We need a post that ties the rear of a rotary table's deck to the removable hatch underneath. Take the deck's underside as zero: the hatch's inner face is 89 mm below it. An M4 screw comes down through the deck and enters the post by 8.3 mm. From below, a countersunk M4 x 10 comes through the 2 mm hatch; its head stands 0.5 mm out of the sheet's inner side, where the hole is 6.3 mm wide. The nearest walls are 13.6 and 15 mm from the post's axis. Nearer still is the edge of a circuit board under the deck, 9 mm from the axis of the left post.

In use it only holds the hatch. On the bench the whole unit, up to 7.6 kg, may rest on it. Two go in each unit, so 600 a year, used dry and indoors.

The unit's weight puts at worst 75 N on this post. The hatch's screw presses far harder: tightened to 3 N m, an M4 clamps with about 3 / (0.2 x 0.004) = 3750 N. Even so, strength doesn't size the post; the room for that screw does. The end needs a flat ring outside the 6.3 mm hole in the sheet, and 14 mm bar gives one about 3 mm wide after the edge chamfer. The pressure on that ring is then (3750 + 75) / 102 = 38 MPa, where 6061-T6 yields at some 240 MPa.

It is 6061-T6 bright bar, faced to 89 mm, chamfered and tapped M4 at both ends. Both threads are 11 mm deep, more than either screw enters. Each has a 0.8 mm chamfer at its mouth, 5.6 mm across, which takes the part of the countersunk head that stands out of the sheet. Both ends are alike, so the post can't be fitted the wrong way up.

CAD program (build123d, mm):

```python
"""Pillar. The hatch's end lies on z = 0 and the deck's underside, the brief's zero, on z = 89."""

import math
from build123d import *

PITCH = {3: 0.5, 4: 0.7, 5: 0.8, 6: 1.0, 8: 1.25}
TAP_DRILL = {3: 2.5, 4: 3.3, 5: 4.2, 6: 5.0, 8: 6.8}
DRILL_POINT = 118
RUN_OUT = 2.5  # pitches drilled beyond a blind thread
MOUTH = 0.3  # chamfer at the mouth of a hole
EDGE = 0.5  # chamfer of edges and lead-ins
BOX_H = 101
SHEET = 2
SINK_MOUTH = 0.8  # chamfer at the threads' mouths, for the part of the countersunk head that stands out of the sheet
DECK_T = 8
DECK_TOP = BOX_H - SHEET
DECK_Z = DECK_TOP - DECK_T
FRAME_THREAD = 11  # depth of the thread at each end
PILLAR_D = 14
PILLAR_L = DECK_Z - SHEET
UP = (Align.CENTER, Align.CENTER, Align.MIN)
FLIP = Rot(180, 0, 0)


def drill_tip(diameter):
    return diameter / 2 / math.tan(math.radians(DRILL_POINT / 2))


def drilled_depth(thread, depth):
    return depth + RUN_OUT * PITCH[thread]


def section(*points):
    """Half the section of a round piece, from (diameter, height) points."""
    with BuildSketch(Plane.XZ) as half:
        Polygon(*[(diameter / 2, z) for diameter, z in points], align=None)
    return half.sketch


def blind_thread(thread, depth, mouth=MOUTH):
    """The room of a blind tapped hole, down from z = 0."""
    core, drilled = TAP_DRILL[thread], drilled_depth(thread, depth)
    with BuildPart() as hole:
        revolve(section((0, 0), (thread + 2 * mouth, 0), (thread, -mouth), (thread, -depth), (core, -depth), (core, -drilled), (0, -drilled - drill_tip(core))), Axis.Z)
    return hole.part


with BuildPart() as pillar:
    Cylinder(PILLAR_D / 2, PILLAR_L, align=UP)
    chamfer(pillar.edges().filter_by(GeomType.CIRCLE), EDGE)
    with Locations(Pos(0, 0, PILLAR_L), FLIP):
        add(blind_thread(4, FRAME_THREAD, SINK_MOUTH), mode=Mode.SUBTRACT)

result = pillar.part
```
